Design the side plate that carries a 0.2 mm platinum wire electrode in a blotting tank and also ties the frame's two end walls together; 1,000 are needed a year. Measured from mid-length and from the frame's foot, M4 screws enter the walls at x = ±104 mm, heights 16.5 and 102.5 mm, the walls' outer faces are at x = ±110 mm and their side edges are straight from 5.5 to 118 mm up, while the wire leaves round one wall at height 98 mm. The wire must face a gel 175 mm long, between heights of about 16 and 101 mm and only 14 mm away, stay in place in buffer with 20% methanol from 4 to 60 °C, and remain open to the liquid.

The gel is close, so the wire has to be spread over it. Five runs 20 mm apart put a point midway between runs 17 mm from the nearest wire, against 14 mm straight across.

The plate is 3 mm clear cast acrylic. Holes, groove and outline are milled in one set-up, and annealing at 80 °C then relieves the stress that methanol would turn into crazes.

The groove is 2 mm wide, one cutter's width, and 1 mm deep. From 20 to 60 °C a 175 mm run of acrylic grows about 0.4 mm more than platinum. The wire has 0.9 mm on each side in the bends, which takes that up. Pairs of 1 mm holes, four to a run and one pair at the far end, let nylon line tie the wire down and leave it open to the buffer.

The 4.5 mm screw holes give M4 screws some play for alignment. The length of 220 mm ends flush with the walls.

The model, in CadQuery:

```python
"""Electrode plate. Lies with its grooved inner face up."""

import cadquery as cq

LENGTH = 220
SCREW_Z = (16.5, 102.5)
SCREW_X = 104
PLATE, PLATE_Z, PLATE_R, PLATE_HOLE = 3, (5.5, 111), 3, 4.5
RUNS = 5
RUN_PITCH = 20
TOP_RUN = 98
BEND_X = 87.5
TRACK_END = 98
RUN_Z = [TOP_RUN - n * RUN_PITCH for n in range(RUNS)]
GROOVE, GROOVE_DEPTH = 2, 1
TIES_A_RUN = 4
TIE_PITCH = 57
TIE_HOLE = 1
TIE_SPAN = 2
TIES = [((n - (TIES_A_RUN - 1) / 2) * TIE_PITCH, z) for z in RUN_Z for n in range(TIES_A_RUN)] + [(1 - TRACK_END, RUN_Z[-1])]


def track(start, end):
    """The electrode's serpentine, seen from inside the frame, from x = start on the top run to x = end on the lowest."""
    line = cq.Workplane("XY", origin=(0, 0, PLATE)).moveTo(start, RUN_Z[0])
    for n, z in enumerate(RUN_Z[:-1]):
        way = 1 if n % 2 else -1
        x = way * BEND_X
        line = line.lineTo(x, z).threePointArc(
            (x + way * RUN_PITCH / 2, z - RUN_PITCH / 2), (x, z - RUN_PITCH)
        )
    return line.lineTo(end, RUN_Z[-1])


screw_holes = (
    cq.Workplane("XY")
    .pushPoints([(x, z) for x in (-SCREW_X, SCREW_X) for z in SCREW_Z])
    .circle(PLATE_HOLE / 2)
    .extrude(PLATE)
)
tie_holes = (
    cq.Workplane("XY")
    .pushPoints([(x, z + side * TIE_SPAN / 2) for x, z in TIES for side in (-1, 1)])
    .circle(TIE_HOLE / 2)
    .extrude(PLATE)
)
groove = track(LENGTH / 2, -TRACK_END).offset2D(GROOVE / 2).extrude(-GROOVE_DEPTH)

plate = (
    cq.Workplane("XY")
    .center(0, sum(PLATE_Z) / 2)
    .rect(LENGTH, PLATE_Z[1] - PLATE_Z[0])
    .extrude(PLATE)
    .edges("|Z")
    .fillet(PLATE_R)
    .cut(screw_holes)
    .cut(tie_holes)
    .cut(groove)
)

result = plate
```
